The face of a toy robot glows blue round a dark visor and through the visor's eye slit. This part brings the light there and holds the visor and the lamp board. x runs sideways from the head's middle, y forward from the neck's axis, z up from the visor's lower edge, in mm.

- Face: a curved shell 1.5 thick, 24 forward at the middle. Its window leaves a gap of about 1.4 all round the visor, to be lit.
- Visor: 33 wide, 20.8 high, 1.5 thick, flush with the face, with an eye slit 27 wide. Two pegs, 2.5 across, at x = ±7, z = 5, end at y = 19.5.
- Lamp board: 18 by 21, front at y = 9, held at x = 0, z = 5.5.
- Head's rear half: two posts, 4.6 across, end at y = -0.05, at x = ±12.5, z = 9.5.
- A child may press the face with 30 N.

100,000 a year.

Light has to come out in two places, round the visor and through its slit, so one translucent moulding fills both. Polycarbonate passes the light and takes a child's push.

A rim stands forward in the gap round the visor, and a raised eye shape fills the slit. Both end 0.15 mm under the face's surface, so they look flush but do not catch. Behind the visor the wall is 1.3 mm thick and follows the face's curve.

A flange reaches 1 to 1.5 mm behind the window's edge above and below, so the part cannot come out forwards. At the cheeks, where the window is widest, it runs out to nothing. Two posts run back to y = 0, and when the head is closed the posts of its rear half stand 0.05 mm behind them. The flange lies 0.2 mm behind the face, so the part is held with 0.25 mm of play, not clamped. Fully forward, the visor stands 0.2 mm proud of the face and the rim about 0.05 mm. So the visor is not surely flush, and the edges can catch. The flange must get four pips on its front, 0.2 mm high, two above the window and two below: they rest on the face and leave 0.05 mm of play, all of it backwards. No screw is needed, and a push of 30 N goes down the posts at about 1 MPa.

Two 2.6 mm holes take the visor's pegs, which are cemented. A third post ends at y = 9 and carries the lamp board on one screw, so the lamps keep their distance from the face.

The part in CadQuery (millimetres):

```python
"""Face lens. It glows round the visor and through the eyes; the face and the posts of the head's back hold it with 0.25 of play. Here the face looks toward -y, and the visor's lower edge is at z = 267.5."""

import math
import cadquery as cq

WALL = 1.5
DRAFT = 1.0
SHUT = 3.5  # draft of the flange's edge, in degrees
SKIRT = 1.5  # each half is lofted from this far beyond its parting
FAR = 400
PILOT = 2.05
POST_D = 5.2
HELMET = [(254.5, -14, 14, -18, 14, 2.3, 2.2), (257.5, -17.8, 17.8, -21.3, 17.3, 2.4, 2.2), (263, -20.3, 20.3, -23.2, 20, 2.5, 2.2), (272, -21.3, 21.3, -24.2, 22, 2.6, 2.2), (281, -21.3, 21.3, -24.2, 22.3, 2.6, 2.2),
          (288, -19.8, 19.8, -22.3, 20.8, 2.5, 2.2), (293, -16.4, 16.4, -18.3, 17.3, 2.3, 2.2), (296.3, -11.5, 11.5, -12.8, 12, 2.2, 2.2), (297.8, -5.5, 5.5, -6, 6, 2.2, 2.2)]
VISOR = [(0, 286.3), (2.6, 286.3, 3), (6, 288.6, 2), (17, 284, 3), (14.3, 268, 6), (0, 267, 40)]
EYES = [(0, 279.8), (3.9, 279.8, 1), (7.3, 283.2, 1), (14.5, 284.6, 0.4), (6.2, 277.8, 2), (0, 278.2)]
GLOW, LENS_BACK, VISOR_PEGS, LENS_POSTS = 1.2, -10, [(7, 272.5), (-7, 272.5)], [(12.5, 277), (-12.5, 277)]
LAMP_SCREW = (0, 273)
LAMP_Y = -9


def spread(rows, count):
    """Rows at even steps, on curves that pass through the given ones without overshoot."""
    steps = [math.hypot(b[0] - a[0], max(abs(v - u) for u, v in zip(a[1:5], b[1:5]))) for a, b in zip(rows, rows[1:])]
    rates = [[(v - u) / h for u, v in zip(a, b)] for a, b, h in zip(rows, rows[1:], steps)]
    slopes = [rates[0], *([2 * p * q / (p + q) if p * q > 0 else 0 for p, q in zip(a, b)] for a, b in zip(rates, rates[1:])), rates[-1]]
    out = []
    for i in range(count):
        s, k = i * sum(steps) / (count - 1), 0
        while k < len(steps) - 1 and s > steps[k]:
            s, k = s - steps[k], k + 1
        t, h = s / steps[k], steps[k]
        out.append([(1 + 2 * t) * (1 - t) ** 2 * a + t * (1 - t) ** 2 * h * p + t * t * (3 - 2 * t) * b + t * t * (t - 1) * h * q for a, b, p, q in zip(rows[k], rows[k + 1], slopes[k], slopes[k + 1])])
    return out


def shrunk(rows, inset):
    """The rows of the surface that lies inset inside theirs (outside, if negative)."""
    fine, out, way = spread(rows, 500), [], math.copysign(1, inset)
    first, last = fine[0][0] + inset, fine[-1][0] - inset
    for i in range(90):
        s = first + (last - first) * (1 - math.cos(math.pi * (i + 0.5) / 90)) / 2
        near = [(r, math.sqrt(inset**2 - (r[0] - s) ** 2)) for r in fine if abs(r[0] - s) < abs(inset)] or [(min(fine, key=lambda r: abs(r[0] - s)), abs(inset))]
        sizes = [sign * way * max(sign * way * r[k] + rise for r, rise in near) for k, sign in ((1, 1), (2, -1), (3, 1), (4, -1))]
        if sizes[1] - sizes[0] > 2:
            out.append([s, *sizes, *min(fine, key=lambda r: abs(r[0] - s))[5:]])
    return out


def arch(s, u0, u1, base, crown, fullness, lean, tilt):
    """Half a section: a rounded arch from base to crown, 2 an ellipse and 8 nearly square, that leans in by its draft."""
    turns = [math.pi * k / 16 for k in (0, 0.4, *range(1, 16), 15.6, 16)]
    reach = [(abs(math.cos(t)) ** fullness + abs(math.sin(t)) ** fullness) ** (-1 / fullness) for t in turns]
    top, half, high = (2 + reach[8] * math.sin(turns[8])) / 3, (u1 - u0) / 2, crown - base
    lean = min(lean * abs(high), 0.5 * half)
    unit = [(r * math.cos(t), r * math.sin(t) / top) for r, t in zip(reach, turns)]
    poles = [cq.Vector(u0 + half + (half - lean * v) * u, base + high * v, s + tilt * high * v) for u, v in unit]
    # the cubic B-spline of these poles, by its points at the knots and its end tangents
    points = [
        poles[0],
        poles[1] * (1 / 4) + poles[2] * (7 / 12) + poles[3] * (1 / 6),
        *((a + b * 4 + c) * (1 / 6) for a, b, c in zip(poles[2:15], poles[3:16], poles[4:17])),
        poles[-4] * (1 / 6) + poles[-3] * (7 / 12) + poles[-2] * (1 / 4),
        poles[-1],
    ]
    tangents = [(poles[1] - poles[0]) * 3, (poles[-1] - poles[-2]) * 3]
    return cq.Edge.makeSpline(points, tangents=tangents, parameters=[float(k) for k in range(17)], scale=False)


def face_layer(inset):
    """The smooth solid that lies inset inside the helmet's front half, with draft on its flanks and ends."""
    rows = spread(shrunk(HELMET, inset), min(12 + 2 * len(HELMET), 34))
    slope, base, wires = math.tan(math.radians(1.3 * DRAFT)), SKIRT + inset / 4, []
    for k, (s, u0, u1, w0, w1, n0, n1) in enumerate(rows):
        a, b = rows[max(k - 1, 0)], rows[min(k + 1, len(rows) - 1)]
        lean = slope * min(math.hypot(1, max(abs(b[1] - a[1]), abs(b[2] - a[2])) / max(b[0] - a[0], 0.01)), 2.5)
        tilt = slope * (rows[0][0] + rows[-1][0] - 2 * s) / (rows[-1][0] - rows[0][0])
        rim = arch(s, u0, u1, base, w0, n0, lean, -tilt)
        wires.append(cq.Wire.assembleEdges([rim, cq.Edge.makeLine(rim.endPoint(), rim.startPoint())]))
    return cq.Workplane(obj=cq.Solid.makeLoft(wires))


def both(half):
    """An outline from its half with x >= 0."""
    return half + [(-p[0], *p[1:]) for p in half[::-1] if p[0]]


def contour(points, y, grow=0):
    """A closed wire at y through corners (x, z, radius), grown outward."""
    flat = [cq.Vector(p[0], p[1]) for p in points]
    turn = math.copysign(1, sum(a.cross(b).z for a, b in zip(flat, flat[1:] + flat[:1])))
    runs = []
    for a, b, c, p in zip(flat[-1:] + flat, flat, flat[1:] + flat[:1], points):
        into, out = (b - a).normalized(), (c - b).normalized()
        mitre = cq.Vector(into.y + out.y, -into.x - out.x) * (turn / (1 + into.dot(out)))
        corner, bend = b + mitre * grow, math.atan2(into.cross(out).z, into.dot(out))
        if len(p) > 2 and p[2]:
            r = max(p[2] + grow * math.copysign(1, bend * turn), 0.15)
            leg = r * abs(math.tan(bend / 2))
            runs.append([corner - into * leg, corner + (out - into).normalized() * (r * (1 / math.cos(bend / 2) - 1)), corner + out * leg])
        else:
            runs.append([corner])
    outline = cq.Workplane("XZ", origin=(0, y, 0)).moveTo(runs[0][0].x, runs[0][0].y)
    for run, after in zip(runs, runs[1:] + runs[:1]):
        if len(run) > 1:
            outline = outline.threePointArc((run[1].x, run[1].y), (run[2].x, run[2].y))
        if (run[-1] - after[0]).Length > 1e-5:
            outline = outline.lineTo(after[0].x, after[0].y)
    return outline.close().val()


def prism(points, start, end, grow=0, draft=DRAFT):
    """An outline drawn along y, narrowing by its draft (widening, if that is negative)."""
    last = grow - abs(end - start) * math.tan(math.radians(draft))
    return cq.Workplane(obj=cq.Solid.makeLoft([contour(points, start, grow), contour(points, end, last)], True))


def turned(profile, at):
    """A solid of revolution from (radius, y), about the line along y through at."""
    plane = cq.Plane(origin=(at[0], 0, at[1]), xDir=(math.cos(0.7), 0, math.sin(0.7)), normal=(-math.sin(0.7), 0, math.cos(0.7)))
    return cq.Workplane(plane).polyline(profile).close().revolve(360, (0, 0, 0), (0, 1, 0))


def peg(at, d, start, end, draft=0.6):
    """A round peg, d across at start, that narrows toward end."""
    r = d / 2 - abs(end - start) * math.tan(math.radians(draft))
    return turned([(0, start), (d / 2, start), (r, end), (0, end)], at)


def post(at, tip, length=45, d=POST_D, hole=PILOT):
    """A cored boss for a tapping screw, from its tip toward -y."""
    root, grow = tip - length, length * math.tan(math.radians(0.6))
    return turned([(hole / 2 + 0.3, tip), (d / 2 - 0.3, tip), (d / 2, tip - 0.3), (d / 2 + grow, root), (hole / 2 - grow, root), (hole / 2, tip - 0.3)], at)


lens_outline = prism(both(VISOR), LENS_BACK, -30, GLOW + 1, -SHUT)
rim = prism(both(VISOR), LENS_BACK, -30, GLOW + 0.25).cut(prism(both(VISOR), LENS_BACK + 1, -31, -0.1, -DRAFT))
eyes = prism(both(EYES), -14, -26, 0.12)
posts = [post(at, 0, 26, 4.6) for at in LENS_POSTS] + [post(LAMP_SCREW, LAMP_Y, 16)]
pegs = [peg(at, 4.8, -18.5, -26, -0.6) for at in VISOR_PEGS]

hollow = face_layer(WALL + 1.5).intersect(prism(both(VISOR), LENS_BACK + 1, -30, GLOW))
for boss in posts + pegs:
    hollow = hollow.cut(boss)

lens = (
    face_layer(WALL + 0.2)
    .intersect(lens_outline)
    .union(face_layer(0.15).intersect(rim.union(eyes)))
    .cut(hollow)
)

# the posts stand out behind the lens
behind = cq.Workplane("XZ", origin=(0, LENS_BACK, 0)).rect(2 * FAR, 2 * FAR).extrude(-FAR)
for boss in posts:
    lens = lens.union(boss.intersect(behind))

lens = lens.cut(cq.Workplane("XZ", origin=(0, -18, 0)).pushPoints(VISOR_PEGS).circle(2.6 / 2).extrude(7))

result = lens
```
